- Lights 14 windows, seven on each side of a toy aircraft's nose, from a single lamp.
- Datum: x left, y aft, z up from the floor.
- Windows, centre and width × length: (±20.9, −111.4) 3.5 × 5.2; (±21.1, −103.6) 3.5 × 5.2; (±21.5, −95.8) 3.4 × 5.2; (±22.1, −88.2) 3.3 × 5; (±22.6, −80.9) 3 × 4.8; (±22.5, −75.6) 2.2 × 2.2. One streak has corners (±18.5, −132.4), (±19.9, −131.2), (±20.1, −121), (±22.4, −116.7), (±18.7, −116.5). The openings are 0.1 larger all round.
- Skin over the rows: 0.7 thick, level across; its outside is sunk 0.25 within 0.45 of each window. Outside z is 40.1 at y −132, 45.1 at −105 and 48.6 at −74. Between the rows the nose is hollow, and its top rises to z 57 at y −95.
- Pegs: 1.6 across at (±21.3, −99.7), reaching 6.1 below the outside.
- Lamp: 3 across, 4.2 tall over its flange, shining up. Its leads arrive on the centre line near y −95.
- Indoor and dry outdoor use; 100,000 a year.

One lamp has to serve two rows some 40 mm apart, so the part is a light guide, moulded in clear polystyrene. A bar 6 mm wide crosses the nose and joins a strip under each row. Both are 1.1 mm thick. The strips follow the skin from below, and the bar runs at the same level through the hollow between them. Blocks rise from the strips through the windows, flush with the unsunk outside, and so stand 0.25 mm proud of the sunk skin round each window.

The lamp sits in a 3.1 mm socket under the middle of the bar. It shines upward while the light must go sideways, so a 90° conical pit above it acts as a mirror and turns the beam into the bar.

Two collars with 1.75 mm holes take the pegs and leave 2.4 mm of each to melt over. The light must turn again into the strips, so the front streak may be dimmer than the windows beside the bar. That needs a test.

The model, in CadQuery:

```python
"""Nose lens."""

import math
import cadquery as cq

WING_SKIN = 0.7  # top of the wings, measured upright
DRAFT = 1
SLIP = 0.1  # clearance a side between mouldings
LOW, HIGH = 20, 66  # the skin lies between these levels
LEDGE_LINE = [(-150, 36.4), (-141, 38.3), (-132, 40.1), (-117, 43), (-105, 45.1), (-90, 47.2), (-74, 48.6), (-55, 49.2)]
NOSE_STREAK = [(18.5, -132.4), (19.9, -131.2), (20.1, -121), (22.4, -116.7), (18.7, -116.5)]
NOSE_WINDOWS = [(20.9, -111.4, 3.5, 5.2), (21.1, -103.6, 3.5, 5.2), (21.5, -95.8, 3.4, 5.2), (22.1, -88.2, 3.3, 5), (22.6, -80.9, 3, 4.8), (22.5, -75.6, 2.2, 2.2)]  # x, y, width, length
NOSE_LENS_BACK = [(0, -98), (18.4, -98), (17.6, -133.2), (20.8, -132.4), (23.6, -117), (24.8, -82), (24.4, -76), (23.4, -74.3), (20.6, -73.8), (18.8, -92), (0, -92)]
NOSE_PEGS = [(21.3, -99.7)]
NOSE_LAMP = (0, -95)
PEG_L = 3.7
PEG_HOLE = 1.75
COLLAR_D = 3.7
LAMP_D = 3
LAMP_H = 4.2
LAMP_DROP = 7.4
GUIDE_T, MIRROR_R = 1.1, 1.1  # light guides, and the 90 degree cone that turns the lamp's light into them


def lean(height, angle=DRAFT):
    return height * math.tan(math.radians(angle))


def both_sides(half):
    """A polygon that starts and ends on the centre line, with its mirror image."""
    whole = half + [(-x, y) for x, y in half[-2:0:-1]]
    return [p for k, p in enumerate(whole) if p[0] or p[1] != whole[k - 1][1]]  # no corner in the middle of a straight edge


def prism(points):
    """An upright prism that has the given outline."""
    return cq.Workplane("XY", origin=(0, 0, LOW)).polyline(points).close().extrude(HIGH - LOW)


def turned(profile, x=0, y=0):
    """A polygon in r and z, revolved about the upright through x, y."""
    return cq.Workplane("XZ", origin=(x, y, 0)).polyline(profile).close().revolve(360, (0, 0, 0), (0, 1, 0))


def cone(x, y, d0, z0, d1, z1):
    return turned([(0, z0), (d0 / 2, z0), (d1 / 2, z1), (0, z1)], x, y)


def under_line(line, half=110):
    """All that lies under a curve in y and z, across the whole span."""
    return (
        cq.Workplane("YZ", origin=(-half, 0, 0))
        .spline(line)
        .lineTo(line[-1][0], -20)
        .lineTo(line[0][0], -20)
        .close()
        .extrude(2 * half)
    )


def height(shape, x, y):
    """The level of a shape's top at x, y."""
    upright = cq.Edge.makeLine(cq.Vector(x, y, 0), cq.Vector(x, y, 100))
    return max(vertex.Z for vertex in upright.intersect(shape.val()).Vertices())


def pilot_hole(x, y, z, depth, d):
    """A cored hole with a lead-in; it runs up from z, or down if depth is negative."""
    way = math.copysign(1, depth)
    return turned([(0, z - 0.2 * way), (d / 2 + 0.3, z - 0.2 * way), (d / 2, z + 0.3 * way), (d / 2, z + depth), (0, z + depth)], x, y)


BACK_TOP, BACK_MIDDLE = 0.05, 0.45  # under the skin

ledge = under_line(LEDGE_LINE)


def below(gap):
    """All that lies this far under the ledge's skin."""
    return ledge.translate((0, 0, -gap - WING_SKIN))


# windows that rise flush with the ledge
blocks = prism(NOSE_STREAK)
for x, y, width, length in NOSE_WINDOWS:
    blocks = blocks.union(cq.Workplane("XY", origin=(x, y, LOW)).rect(width, length).extrude(HIGH - LOW))
blocks = blocks.mirror("YZ", union=True)

# back plate that follows the ledge
lens = (
    prism(both_sides(NOSE_LENS_BACK))
    .intersect(below(BACK_TOP))
    .union(blocks.intersect(ledge))
    .cut(below(BACK_TOP + GUIDE_T))
)

# collars for the pegs
stubs, holes = [], []
for x, y in NOSE_PEGS + [(-x, y) for x, y in NOSE_PEGS]:
    z = height(ledge, x, y) - PEG_L
    stubs.append(cone(x, y, COLLAR_D, z, COLLAR_D + 0.2, z + 6))
    holes.append(pilot_hole(x, y, z + 3.2, -5, PEG_HOLE))

# lamp socket under a conical mirror
z, socket = height(ledge, *NOSE_LAMP) - LAMP_DROP, LAMP_D + SLIP + 2 * GUIDE_T
apex = height(below(BACK_TOP), *NOSE_LAMP) - MIRROR_R
stubs.append(cone(*NOSE_LAMP, socket, z, socket + 2 * lean(8), z + 8))
holes.append(pilot_hole(*NOSE_LAMP, z, LAMP_H + 0.1, LAMP_D + SLIP))
holes.append(cone(*NOSE_LAMP, 0.2, apex, 0.2 + 4 * MIRROR_R, apex + 2 * MIRROR_R))

for stub in stubs:
    lens = lens.union(stub.intersect(below(BACK_MIDDLE)))
for hole in holes:
    lens = lens.cut(hole)

result = lens
```
